One half of the cover round a trainer's hand-crank beam. Datum: the crank shaft on the beam's centre plane; X toward the column, Z up, depth outward, in mm.

- M4 posts, faces at depth 35: (96, 43), (83, −76), (252, −2), (−34, −46), (447, −26).
- The 14 mm shaft comes out at the datum. Its crank turns from depth 72 outward; children's fingers need 25 clearance.
- A 28 mm handlebar sleeve comes out at (416, −26).
- At X 290 a vertical column joint enters at the seam: 64 across below, 38 across above.
- Inside, a belt drive reaches depth 32, and a plate round the motor reaches down to Z −83.
- A flat trim panel, 179 × 48, is stuck on, centred at (350, −26).
- The other half meets it at depth 0. Under the motor that half's rim drops to Z −111 between X 170 and 218, to give a cable room. Only 24 V inside.
- 200 a year, with little money for tooling.

The part is a shallow shell more than half a metre long, needed 200 times a year, so it is vacuum formed from 3 mm ABS on one simple tool and then routed. With only 24 V inside, plain ABS will do.

The main face is at depth 38. Its inside rests on the posts at 35 mm and clears the belt drive by 3 mm, and its flat tail takes the trim panel. A low ridge along the head rises to 47 mm, exactly 25 mm from the crank.

Round the motor the steel plate hangs below the beam's own outline. A box drops to Z −89 to enclose it; the box stands out to depth 58. Below it a chin, 34 mm deep, follows the other half's rim down to Z −111.

Walls have 3° of draft, the ridge 35°, and creases are rounded so that the sheet doesn't thin sharply. The shaft hole is 18 mm and the sleeve hole 30 mm. Half-round notches at the seam let the cover close sideways round the column joint.

The model, in build123d:

```python
"""Far beam cover. The crank shaft lies at (-278, 775), and Y is the brief's Z. The cover is built toward +Z and mirrored at the end, so that its depth runs toward -Z."""

import functools
import math
from build123d import *

CUT, PRIVATE = Mode.SUBTRACT, Mode.PRIVATE


def polar(r, angle, about=(0, 0)):
    return (about[0] + r * math.cos(math.radians(angle)), about[1] + r * math.sin(math.radians(angle)))


ARM_AXLE = (-278, 775)
SWIVEL_X, BEAM_Z = 12, 749
HALF = 38
WALL = 3
DRAFT = 3
EDGE_R = 7
CREASE_R = 2.5
HEAD_POSTS, TAIL_POST = [(-182, 818), (-195, 699), (-26, 773), (-312, 729)], (169, BEAM_Z)
HEAD, BROW, BEAM_R, BAR_X = (-278, 778, 76), (-203, 760, 78), 45, 138
BOSS_HALF, BOX_HALF, FAR_BOX_HALF, MOTOR_BOX, CHIN = 47, 100, 58, (-126, -31, 686, 784), (-108, -60, 664)
BEAM_COLLAR_R, BEAM_COLLAR_Z = 33, 808
ARM_END_D = 14
SPIGOT_FLANGE = (64, 5)
BAR_SLEEVE_D = 28
DISPLAY_POST_D = 38


def rounded(corners):
    """A polygon of (x, y, corner radius)."""
    with BuildSketch(mode=PRIVATE) as s:
        Polygon(*[c[:2] for c in corners], align=None)
        for x, y, r in corners:
            if r:
                fillet(s.vertices().sort_by_distance((x, y, 0))[0], r)
    return s.sketch


def taut(circles):
    """The closed line that runs anticlockwise round (x, y, radius); a negative radius is passed on its other side."""
    pairs = list(zip(circles, circles[1:] + circles[:1]))
    ways = [math.degrees(math.atan2(b[1] - a[1], b[0] - a[0]) + math.asin((a[2] - b[2]) / math.dist(a[:2], b[:2]))) for a, b in pairs]
    with BuildLine(mode=PRIVATE) as line:
        for (a, b), way, onward in zip(pairs, ways, ways[1:] + ways[:1]):
            turn = (onward - way) % 360 - (360 if b[2] < 0 else 0)
            Line(polar(a[2], way - 90, a), polar(b[2], way - 90, b))
            ThreePointArc(*(polar(b[2], way - 90 + turn * k, b) for k in (0, 0.5, 1)))
    return line.wire()


def band(circles):
    return Face(taut(circles))


def swell(outline, height, inset, edge=EDGE_R, draft=DRAFT, start=0):
    """A drafted rise with a rounded edge; inset gives the room inside it."""
    with BuildPart(mode=PRIVATE) as p:
        with BuildSketch(Plane.XY.offset(start)):
            add(outline)
            if inset:
                offset(amount=-inset / math.cos(math.radians(draft)))
        extrude(amount=height - inset - start, taper=draft, dir=(0, 0, 1))
        fillet(p.faces().sort_by(Axis.Z)[-1].edges(), edge - inset)
    return p.part


def creases(builder):
    """Where the last rise meets the rest."""
    return [e for e in builder.edges(Select.NEW) if e.center().Z > 0.5]


def seam_notch(middle, way, width, depth, radius, reach):
    """An opening in a wall at the seam; way: where it looks."""
    with BuildPart(mode=PRIVATE) as p:
        with BuildSketch(Plane(middle, x_dir=polar(1, way + 90), z_dir=polar(1, way))):
            if radius < width / 2:
                RectangleRounded(width, 2 * depth, radius)
            else:
                Circle(radius)
        extrude(amount=reach, both=True)
    return p.part


@functools.cache
def beam_body(inset, box):
    outline = band([HEAD, BROW, (-138, BEAM_Z - BEAM_R - 20, -20), (BAR_X, BEAM_Z, BEAM_R), (-123, BEAM_Z + BEAM_R + 12, -12), BROW])
    x0, x1, z0, z1 = MOTOR_BOX
    with BuildPart(mode=PRIVATE) as p:
        add(swell(outline, HALF, inset))
        add(swell(band([(*HEAD[:2], 47), (-85, 743, 35)]), BOSS_HALF, inset, edge=12, draft=35, start=HALF - 6))
        fillet(creases(p), 8 + inset)
        add(swell(rounded([(x0, z0, 10), (x1, z0, 10), (x1, z1, 10), (x0, z1, 10)]), BOX_HALF if box else FAR_BOX_HALF, inset, edge=6))
        fillet(creases(p), CREASE_R + inset)
        add(swell(rounded([(CHIN[0], CHIN[2], 10), (CHIN[1], CHIN[2], 10), (CHIN[1], z0 + 20, 0), (CHIN[0], z0 + 20, 0)]), HALF - 4, inset, edge=6))
        fillet(creases(p), CREASE_R + inset)
        with BuildSketch():  # collar round the display post
            add(rounded([(SWIVEL_X, 770, 0), (SWIVEL_X + BEAM_COLLAR_R - inset, 770, 0), (SWIVEL_X + BEAM_COLLAR_R - 1 - inset, BEAM_COLLAR_Z - inset * 7 / 8, 5 - inset), (SWIVEL_X, BEAM_COLLAR_Z + 4 - inset, 0)]))
        revolve(axis=Axis((SWIVEL_X, 0, 0), (0, -1, 0)), revolution_arc=180)
        fillet(creases(p), 1.5 + inset)
    return p.part


_flange, _post = SPIGOT_FLANGE[0] / 2 + 1.5, DISPLAY_POST_D / 2 + 1.5
BEAM_NOTCHES = [((SWIVEL_X, BEAM_Z - BEAM_R + 3), 270, 2 * _flange, _flange, _flange, 6), ((SWIVEL_X, BEAM_COLLAR_Z), 90, 2 * _post, _post, _post, 5)]
FAR_BEAM_HOLES = [(*ARM_AXLE, ARM_END_D + 4), (BAR_X, BEAM_Z, BAR_SLEEVE_D + 2), *((*q, 5) for q in [*HEAD_POSTS, TAIL_POST])]


def beam_cover(box, holes):
    with BuildPart(mode=PRIVATE) as p:
        add(beam_body(0, box))
        add(beam_body(WALL, box), mode=CUT)
        with BuildSketch(Plane.XY.offset(HALF - WALL - 1)):
            for x, y, d in holes:
                with Locations((x, y)):
                    Circle(d / 2)
        extrude(amount=BOSS_HALF, mode=CUT)
        for opening in BEAM_NOTCHES:
            add(seam_notch(*opening), mode=CUT)
    return p.part


piece = beam_cover(False, FAR_BEAM_HOLES)
about = Plane.XY

with BuildPart(mode=PRIVATE) as p:
    add(piece)
    mirror(about=about, mode=Mode.REPLACE)

result = p.part
```
